Each arm of our spraying drone ends in a lamp, and the lamp needs a clear cover that spreads its light to the sides. Take the end face of the motor mount as datum.

The mount has a 40.1 mm bore. A carrier closes it 12 mm inside the end face, and on the carrier sits a 32 mm round board with white LEDs. Two opposite M3 screws in the mount's sides, 7 mm inside the end face, reach 1.5 mm into the bore. Like our other screws in tapped metal, they are set with medium threadlocker.

A mechanic must be able to get the cover off by hand once those screws are backed out. It meets sun, spray and the odd knock against a gatepost. There is free space beyond the end face and below the mount, whose keel, 24 mm wide, ends flush with that face and reaches 32 mm below the bore's axis. Plan for 2,000 a year.

The screws reach only 1.5 mm into the bore, so the cover needs a skirt for them to catch. I give it one that goes 11.5 mm in, half a millimetre short of the carrier. It is 39.7 mm across at the end face and tapers inward, and two 3.2 mm holes take the screws' tips.

Outside, a 42 mm rim seats on the end face and a dome stands 17 mm out, so light leaves sideways too. Two low rings inside the dome spread it further.

PC survives the knocks. In the sun plain PC yellows and turns brittle, so it must be a UV-stabilised grade. Threadlocker can crack it round the screw holes, so these two screws must have a dry nylon patch instead. Solvents in some crop sprays can craze it too: drilled samples of the grade must be soaked in the sprays we use before the tool is ordered. It is moulded in a polished cavity; the screw holes are drilled afterwards in a jig, which spares the tool two side cores. A tab, 18 mm wide and 3 mm thick, reaches 34 mm down from the axis, 2 mm past the keel, so that a fingernail gets behind it. It gives fingers something to pull, and the gate sits on it, away from the dome.

CAD program (FreeCAD, mm):

```python
"""Lamp lens. z points out of the mount from its end face; -x, where the tab is, points down."""

import math
import FreeCAD as App
import Part
from FreeCAD import Vector

TUBE_D = 40
MOUNT_END = 52
LENS_SCREW_X = MOUNT_END - 7
LENS_D, LENS_HEIGHT, LENS_TAB, LENS_RINGS = 42, 17, 34, (4, 8)


def tan(degrees):
    return math.tan(math.radians(degrees))


def outline(points):
    """A closed wire through corners (x, y) or (x, y, radius)."""
    corners = []
    for i, (x, y, *radius) in enumerate(points):
        corner = Vector(x, y, 0)
        if radius:
            r = radius[0]
            back = (Vector(*points[i - 1][:2]) - corner).normalize()
            ahead = (Vector(*points[(i + 1) % len(points)][:2]) - corner).normalize()
            half = back.getAngle(ahead) / 2
            length = r / math.tan(half)
            middle = corner + (back + ahead).normalize() * (r / math.sin(half) - r)
            corners.append((corner + back * length, middle, corner + ahead * length))
        else:
            corners.append((corner, None, corner))
    edges = []
    for (start, middle, end), following in zip(corners, corners[1:] + corners[:1]):
        if middle is not None:
            edges.append(Part.Arc(start, middle, end).toShape())
        edges.append(Part.LineSegment(end, following[0]).toShape())
    return Part.Wire(edges)


def rectangle(x0, x1, y0, y1, radius):
    return [(x, y, radius) for x, y in ((x0, y0), (x1, y0), (x1, y1), (x0, y1))]


def turned(profile):
    """Revolves a profile of (radius, length) corners about z."""
    face = Part.Face(outline(profile)).rotated(Vector(0, 0, 0), Vector(1, 0, 0), 90)
    return face.revolve(Vector(0, 0, 0), Vector(0, 0, 1), 360)


def lens_holes():
    return [Part.makeCylinder(3.2 / 2, 3, Vector(0, s * TUBE_D / 2, LENS_SCREW_X - MOUNT_END), Vector(0, -s, 0)) for s in (1, -1)]


def lens_skin():
    radius = LENS_D / 2
    skin = turned([(0, -11.5), (TUBE_D / 2 - 0.35, -11.5), (TUBE_D / 2 - 0.15, 0), (radius, 0), (radius - 0.3, 6), (radius - 3, LENS_HEIGHT - 4, 8), (radius - 10, LENS_HEIGHT, 8), (0, LENS_HEIGHT)])
    # a tab to pull it by
    step = 3 * tan(1)
    near = outline(rectangle(-LENS_TAB, -radius + 3, -9, 9, 5))
    far = outline(rectangle(-LENS_TAB + step, -radius + 3 - step, -9 + step, 9 - step, 5 - step))
    far.translate(Vector(0, 0, 3))
    tab = Part.makeLoft([near, far], True, True)
    return skin.fuse(tab).removeSplitter()


def lens_blank():
    radius = LENS_D / 2
    blank = lens_skin().cut(turned([(0, -11.5), (radius - 2.8, -11.5), (radius - 3.1, 6), (radius - 5, LENS_HEIGHT - 5.5, 6), (radius - 10.5, LENS_HEIGHT - 2.2, 6), (0, LENS_HEIGHT - 2.2)]))
    ribs = []
    for r in LENS_RINGS:  # ribs inside the dome spread the light
        ribs.append(turned([(r - 0.3, LENS_HEIGHT - 3), (r + 0.3, LENS_HEIGHT - 3), (r + 0.8, LENS_HEIGHT - 2), (r - 0.8, LENS_HEIGHT - 2)]))
    return blank.multiFuse(ribs).removeSplitter()


result = lens_blank().cut(lens_holes())
Part.show(result)
```
